Design the anticlockwise propeller (seen from above) for a 200 g toy hexacopter. It must hover at 33 gf a rotor and reach at least 45 gf with 6 mN m at roughly 6,000 rpm.

Heights are from the airframe's seam, on the rotor axis. The shaft is a stainless steel tube, 2.96 mm outside and 2.4 mm inside, and ends at z 27.8. A notch 1.6 mm wide and 1.5 mm deep crosses its end, and a 1.6 mm hole crosses it at z 23.6, parallel to the notch. A 1.4 x 6 mm tapping screw goes there. The upper bearing ends at z 19.5; leave 0.2 mm of play.

A motor tower reaches z 21.8 out to radius 21 mm. A guard below rises to z 20.3 near radius 67. The next rotor axes are 142 mm away, with propellers of the same size. Nothing may stand above z 43.

Blades will hit furniture, and users replace them. 300,000 a year.

Axes 142 mm apart allow 135 mm across with about 6.4 mm between the swept circles, and a large disc hovers on less power. Two blades in PP, injection moulded with the hub, bend in a knock.

The blade angle falls from about 22° near the root to 9° at the tip, which gives a pitch of about 66 mm at radius 41 mm and 68 mm at the tip. The chord is widest at a kink near radius 15 mm and narrows to 11.7 mm at the tip. Thickness, measured upright, goes from about 1.4 mm at the hub to 1.1 mm at the kink and 0.8 mm at the tip. The straight leading edge is the high one. The trailing edge's lowest part passes about 1 mm above the motor tower.

The 8 mm hub starts at z 19.7, which gives the play asked. It seats on the shaft's end, where a moulded key drops into the notch, carries the torque and lines up the screw. The screw's head is sunk into the hub's side. The hub's top is cored out to avoid a thick lump.

The model, in CadQuery:

```python
"""Propeller A. Turns anticlockwise from above; blades along x, cross screw from +y."""

import math
import cadquery as cq

WALL = 0.9
DRAFT = 0.6  # degrees, on the core in the hub's top
SMALL_PILOT = 1.1
SMALL_SINK = 3
SHAFT_D = 3
SHAFT_L = 35
SHAFT_Z = -7.2
KEY_SLOT, KEY_DEEP, KEY_PLAY = 1.6, 1.5, 0.1  # the notch across the shaft's end, and the play of the hub's key in it
BUSH_PROUD = 0.2
END_PLAY = 0.2  # between the upper bearing and the hub
TUBE_TOP = 19.3
PROP_D, HUB_D, HUB_TOP = 135, 8, 32
HUB_Z = TUBE_TOP + BUSH_PROUD + END_PLAY
HUB_RECESS_D, HUB_RECESS, HUB_EYE_D = 6, 0.6, 3.2
CROSS_Z = 23.6
CROSS_SEAT = 2.4
LEAD_EDGE, KINK, TIP_TRAIL, ROOT_TRAIL, TIP_R = 3.7, (14.5, -13.6), -8, (2.5, -2), 2
BLADE = [(0, -15, 30.4, 22.2, 1.6), (15, -13.6, 30.5, 23.4, 1.1), (41, -10.8, 30.3, 26.6, 0.9), (69, -7.8, 30, 28.2, 0.8)]
BLADE_EDGE, CAMBER = 0.7, 0.05  # edge thickness
TAPER = math.tan(math.radians(DRAFT))


def curve(*points):
    return cq.Edge.makeSpline(list(points), parameters=list(range(len(points))))


def blade_point(row, u):
    """A point of a blade's mean line, u from the leading (0) to the trailing edge (1)."""
    r, trail, lead_z, trail_z, _ = row
    return cq.Vector(r, LEAD_EDGE + (trail - LEAD_EDGE) * u, lead_z + (trail_z - lead_z) * u + 4 * CAMBER * (LEAD_EDGE - trail) * u * (1 - u))


def blade_body():
    sections = []
    for row in BLADE:
        half = [(u, cq.Vector(0, 0, (BLADE_EDGE + (row[4] - BLADE_EDGE) * share) / 2)) for u, share in ((-0.05, 0), (0.3, 1), (0.65, 0.8), (1.05, 0))]
        upper, lower = [blade_point(row, u) + h for u, h in half], [blade_point(row, u) - h for u, h in half]
        sections.append(
            cq.Wire.assembleEdges(
                [curve(*upper), cq.Edge.makeLine(upper[-1], lower[-1]), curve(*lower[::-1]), cq.Edge.makeLine(lower[0], upper[0])]
            )
        )
    return cq.Solid.makeLoft(sections)


def turned(*points):
    """A body turned about z from its (radius, height) profile."""
    return cq.Workplane("XZ").polyline(points).close().revolve(360, (0, 0, 0), (0, 1, 0))


def key_bar(end, play=0):
    """Lies along y across the shaft's end at that height; its round tip finds the notch."""
    return (
        cq.Workplane("XZ", origin=(0, 0, end))
        .slot2D(2 * (KEY_DEEP - 2 * play), KEY_SLOT - play, 90)
        .extrude(SHAFT_D, both=True)
    )


SHAFT_TOP = SHAFT_Z + SHAFT_L

blade = (
    cq.Workplane("XY", origin=(0, 0, HUB_Z))
    .polyline([(ROOT_TRAIL[0], LEAD_EDGE - 1), ROOT_TRAIL, KINK, (PROP_D / 2, TIP_TRAIL), (PROP_D / 2, LEAD_EDGE), (HUB_D / 2, LEAD_EDGE)])
    .close()
    .extrude(HUB_TOP)
    .edges("|Z and >X")
    .fillet(TIP_R)
    .edges("|Z and <Y")
    .fillet(1)
    .intersect(cq.Workplane(obj=blade_body()))
)

waist = HUB_TOP - 3
hub = turned((0, HUB_Z), (HUB_D / 2 - 0.3, HUB_Z), (HUB_D / 2, waist), (HUB_D / 2 - 0.05, HUB_TOP), (0, HUB_TOP))

shaft = cq.Workplane("XY", origin=(0, 0, HUB_Z)).circle(SHAFT_D / 2).extrude(SHAFT_TOP - HUB_Z)
lead_in = turned((0, HUB_Z), (SHAFT_D / 2 + 0.3, HUB_Z), (SHAFT_D / 2 - 0.1, HUB_Z + 0.4), (0, HUB_Z + 0.4))

eye_floor, recess_floor = SHAFT_TOP + WALL, HUB_TOP - HUB_RECESS
eye = turned(
    (0, eye_floor),
    (HUB_EYE_D / 2, eye_floor),
    (HUB_EYE_D / 2 + (recess_floor - eye_floor) * TAPER, recess_floor),
    (HUB_RECESS_D / 2, recess_floor),
    (HUB_RECESS_D / 2, HUB_TOP),
    (0, HUB_TOP),
)

propeller = (
    hub.union(blade)
    .union(blade.rotate((0, 0, 0), (0, 0, 1), 180))
    .cut(shaft.cut(key_bar(SHAFT_TOP, KEY_PLAY)))  # seated on the shaft's end and its key, the hub has its cross hole in line
    .cut(eye)
    .cut(lead_in)
    .copyWorkplane(cq.Workplane("ZX", origin=(0, HUB_D, CROSS_Z)))
    .cboreHole(SMALL_PILOT, SMALL_SINK, HUB_D - CROSS_SEAT, 2 * HUB_D)
)

result = propeller
```
